Each of the twelve slots in a motor's stator needs insulation between iron and winding, 60,000 pieces a year, for up to 480 V AC and class F (155 °C). The stack is 96 mm long; a slot lies between two parallel-sided teeth 8 mm wide, 30° apart, and runs from 31.3 to 44 mm from the shaft axis along the teeth, with 0.8 mm corner radii and a mouth 2.8 mm wide under the tooth tips. The mouth's inner edges lie 30.4 mm from the axis, measured along the slot's middle line; the slot's floor is two flats, each square to its tooth, that meet on that line. At each end a plastic cap has a ledge 3.2 mm above the stack that can hold the insulation's ends; a winding needle passes through the mouth, and afterwards a T-shaped wedge slides in behind it.

The film must insulate without eating the room for copper, and the distance round its ends matters as much as its thickness. PPSU film of 0.25 mm bears class F and can be folded hot. A steel-rule die cuts the blank, which is then folded over a form.

At 102 mm long it stands 3 mm out of each end of the stack. A spark must travel those 3 mm and the film's 0.25 mm edge to get from wire to iron. The ledges are 3.2 mm up, so the liner has 0.2 mm of play at each end and cannot slip out.

It is one piece all round the slot, with no seam behind the coil. Its two lips turn in under the tooth tips and stop 0.2 mm back from the mouth's edges, where the needle cannot catch them and the wedge can slide beneath.

The part in build123d (millimetres):

```python
"""Slot liner. The shaft's axis is z; z = 0 at the liner's own end, 3 mm outside the stack."""

import math
from build123d import *

SLOTS, SHEET_T, SHEETS = 12, 0.5, 192
STACK_L = SHEETS * SHEET_T
TOOTH_W, SHOE_AT, YOKE_AT = 8, 31.3, 44
OPENING_W, OPENING_TO, SLOT_R = 2.8, 30.4, 0.8
LINER_T, LINER_OVER, LINER_LIP_AT = 0.25, 3, 1.6  # 3.25 of creepage from the wire to the iron


def tan(degrees):
    return math.tan(math.radians(degrees))


def polar(r, degrees):
    return (r * math.cos(math.radians(degrees)), r * math.sin(math.radians(degrees)))


def turned(point, degrees):
    c, s = polar(1, degrees)
    return (point[0] * c - point[1] * s, point[0] * s + point[1] * c)


SLOT_ANGLE = 360 / SLOTS


def slot_corners(opening_from):
    """One slot as (x, y, radius) corners, between the tooth on +x and the next."""
    half = SLOT_ANGLE / 2
    side = [(*turned((opening_from, -OPENING_W / 2), half), 0), (*turned((OPENING_TO, -OPENING_W / 2), half), 0),
            (SHOE_AT, TOOTH_W / 2, SLOT_R), (YOKE_AT, TOOTH_W / 2, SLOT_R)]
    other = [(*turned((x, -y), SLOT_ANGLE), r) for x, y, r in reversed(side)]
    return side + [(YOKE_AT, YOKE_AT * tan(half), SLOT_R)] + other


def liner_corners():
    """The outside of a slot liner, from one lip to the other."""
    opening, root = (Vector(corner[:2]) for corner in slot_corners(OPENING_TO)[1:3])
    lip = opening + (root - opening).normalized() * (LINER_LIP_AT - OPENING_W / 2)
    side = [(lip.X, lip.Y), (SHOE_AT, TOOTH_W / 2), (YOKE_AT, TOOTH_W / 2)]
    return side + [(YOKE_AT, YOKE_AT * tan(SLOT_ANGLE / 2))] + [turned((x, -y), SLOT_ANGLE) for x, y in reversed(side)]


with BuildPart() as liner:
    with BuildSketch():
        with BuildLine():
            FilletPolyline(*liner_corners(), radius=SLOT_R)
            offset(amount=LINER_T, side=Side.LEFT, kind=Kind.INTERSECTION)
        make_face()
    extrude(amount=STACK_L + 2 * LINER_OVER, dir=(0, 0, 1))

result = liner.part
```
